Please design the front lower cover of an indoor robot. It hides wheels and electronics and takes knocks from shoes and trolleys.

Datum: the floor and the robot's upright middle axis. The band above it has the outline to follow: a front arc of 285 mm radius, 60 mm corners, and sides that are 452 mm apart at the middle and lean in by 1.5° toward the front. A rear cover meets it at the middle plane with a 1 mm gap.

Castors sweep to a radius of 277 mm. Sills are 10 mm high; stay 20 mm off the floor. A scanner looks out from 201 mm up. A black floor plate, 193 to 196 mm up and 8.8 mm inside the outline, must sit within the upper rim.

A camera face of 90 x 25 mm with round ends looks out straight ahead, 58 mm up. Fixing lugs are glued inside. 50 a year, with little money for tools.

A smooth shell of this size at 50 a year suits pressure forming: a hollow tool gives the outer face its finish and costs far less than an injection mould. ABS takes knocks well and glues readily to the lugs.

The cover runs from 25 to 197 mm above the floor, over the sills and below the scanner's view. Its wall is 3 mm on average. The outline widens all the way to the middle plane, so the part draws out of the tool rearward, and the 60 mm corners keep the sheet from thinning sharply.

Both long edges curl inward, with radii of 12 mm above and 9 mm below. They stiffen the rims. The lower cut edge faces the floor, out of sight; the upper one faces up, 3.9 mm wide, and shows in the scanner's gap, so the router must leave it smooth. The upper rim ends 7.9 mm inside the outline, 0.9 mm from the black plate.

After forming, a router trims the edges and cuts a round-ended window of 94 x 28 mm, which leaves 2 mm at the camera's ends and 1.5 mm above and below.

CAD program (build123d, mm):

```python
"""Front skirt. z = 0 is its lower edge, 25 mm above the floor; z is the robot's upright middle axis, and -y points to the front."""

import math
from functools import cache
from build123d import *

WIDTH = 452
LENGTH = 570
NOSE_R = LENGTH / 2  # the front is an arc about the robot's upright middle axis
CORNER_R = 60
SIDE_DRAFT = 1.5  # the flat sides lean in from the seam, for the forming tools
WALL = 3
SEAM = 1  # gap between covers
TOP_CURL, FOOT_CURL = 12, 9  # radii of the covers' turned-in edges
CURL_END = 0.5  # a curl turns in by 45 degrees, and is trimmed this far past its radius
SKIRT_Z = 25
SLIT_Z = 197
DEPTH_Z = 58
OVAL_W, OVAL_H = 94, 28


def slope(degrees):
    return math.tan(math.radians(degrees))


def block(x, y, z, mode=Mode.ADD):
    """A box between two limits on each axis."""
    with Locations((sum(x) / 2, sum(y) / 2, sum(z) / 2)):
        Box(*(abs(b - a) for a, b in (x, y, z)), mode=mode)


@cache
def plan(inset=0, corner=None, front=False):
    """The robot's outline from above, drawn in by inset. For a front half, the sides run on straight past the seam."""
    half, lean = WIDTH / 2 - inset, LENGTH * slope(SIDE_DRAFT)
    side = [(half - lean, -LENGTH), *([(half + lean, LENGTH)] if front else [(half, 0), (half - lean, LENGTH)])]
    with BuildSketch() as outline:
        Circle(NOSE_R - inset)
        Polygon(*side, *[(-x, y) for x, y in reversed(side)], align=None, mode=Mode.INTERSECT)
        fillet([v for v in outline.vertices() if abs(v.X) > half / 2 and abs(v.Y) > 1], corner or CORNER_R - inset)
    return outline.sketch


def prism(inset, bottom, top, mode=Mode.ADD, front=True):
    extrude(Pos(0, 0, bottom) * plan(inset, front=front), top - bottom, dir=(0, 0, 1), mode=mode)


@cache
def skin(inset, height, top=0, foot=0, run_on=45):
    """Solid body of a cover from z = 0 to height, and on into the scrap. An end curls in with the radius top or foot, or stays straight."""
    def knee(radius):
        return CURL_END + radius * math.sin(math.radians(45)) - (radius - inset) * slope(22.5) if radius else 0

    with BuildPart() as body:
        prism(inset, knee(foot) - run_on, height - knee(top) + run_on)
        for radius, end, z in ((top, -1, height - knee(top)), (foot, 0, knee(foot))):
            if radius:
                chamfer(body.edges().group_by(Axis.Z)[end], run_on)
                fillet(body.edges().filter_by_position(Axis.Z, z - 0.01, z + 0.01), radius - inset)
    return body.part


def half_cover(outside, inside, height, top=0, foot=0):
    """The half toward -y, trimmed at both ends and at the seam; a curl's feather edge is broken."""
    with BuildPart() as cover:
        add(outside)
        add(inside, mode=Mode.SUBTRACT)
        block((-WIDTH, WIDTH), (-LENGTH, -SEAM / 2), (0, height), Mode.INTERSECT)
        for radius, z in ((top, height), (foot, 0)):
            if radius:
                prism(radius * (1 - math.sqrt(0.5)) + CURL_END + WALL * math.sqrt(2) - 0.35, z - 1, z + 1, Mode.SUBTRACT)
    return cover.part


def cut_through(sketch):
    """Openings in the half toward -y, from a sketch of x and z."""
    extrude(Plane.XZ * sketch, LENGTH, mode=Mode.SUBTRACT)


def camera_opening():
    with BuildSketch() as opening:
        with Locations((0, DEPTH_Z - SKIRT_Z)):
            SlotOverall(OVAL_W, OVAL_H)
    return opening.sketch


form = (SLIT_Z - SKIRT_Z, TOP_CURL, FOOT_CURL)
with BuildPart() as skirt:
    add(half_cover(skin(0, *form), skin(WALL, *form), *form))
    cut_through(camera_opening())

result = skirt.part
```
